- One of two bars on which a wafer cassette's feet slide, inside a rotor that spins at 1,800 rpm.
- Datum: rotor axis, Y up, mm. The guide face lies at Y −91 and the foot covers X 42 to 55.
- Welded between two plates 160 apart; these bars and two rails of the same length set that distance. At the door-end plate the guide face continues flush into the plate's opening, so the weld there must be dressed level.
- Load: 330 N from the cassette, away from the axis, plus the bar's own pull.
- The bar is on the rotor's heavy side, so it may weigh at most 175 g.
- Room below: to radius 135.
- Deionised water and acid traces, 20 to 80 °C.
- 300 a year, left and right alike.

A 12.7 × 14.3 mm flat bar in 316L fits under the foot and welds to the plates. It is sawn and its ends are milled to 160 mm, with all bars of one length because they set the gap.

Solid, it would weigh about 230 g. Eight 11 mm cross holes at 19.05 mm pitch take out 77 g and leave about 153 g. They run sideways, so the guide face stays whole.

The holes leave walls of 1.6 mm, and that is the place to check. I allow 690 N for the bar's own pull. With fixed ends, bending and shear at the end hole add up to about 100 MPa, under the 170 MPa yield.

A 3 mm bevel at the door end of the guide face takes the weld that is dressed flush. Long edges and hole mouths have 0.5 mm chamfers.

The part in build123d (millimetres):

```python
"""Drilled bar. The origin is the bar's middle, which lies at X 48.35 or -48.35, Y -98.14 from the rotor axis.
The guide face looks to +Y, and the door end is at -Z."""

from build123d import *

GAP = 160
EDGE = 0.5
BAR_W = 12.7
BAR_DEPTH = 14.287
BAR_HOLE_D = 11
BAR_HOLE_PITCH = 19.05
BAR_HOLES = 8
WELD_BEVEL = 3  # takes the weld that is dressed flush with the opening of the door-end plate


def guide_bar(depth, bevelled):
    """Flat bar, with a weld bevel at the door end of each face whose middle is listed."""
    with BuildPart() as bar:
        Box(BAR_W, depth, GAP)
        chamfer(bar.edges().filter_by(Axis.Z), EDGE)
        for x, y in bevelled:
            with BuildSketch(Plane((x, y, -GAP / 2), x_dir=(x, y, 0), z_dir=(y, -x, 0))):
                RegularPolygon(WELD_BEVEL, 4)
            extrude(amount=depth, both=True, mode=Mode.SUBTRACT)
    return bar.part


blank = guide_bar(BAR_DEPTH, [(0, BAR_DEPTH / 2)])
with BuildPart() as bar:
    add(blank)
    with Locations(Plane.YZ), GridLocations(0, BAR_HOLE_PITCH, 1, BAR_HOLES):
        Hole(BAR_HOLE_D / 2)
    chamfer(bar.edges().filter_by(GeomType.CIRCLE), EDGE)

result = bar.part
```
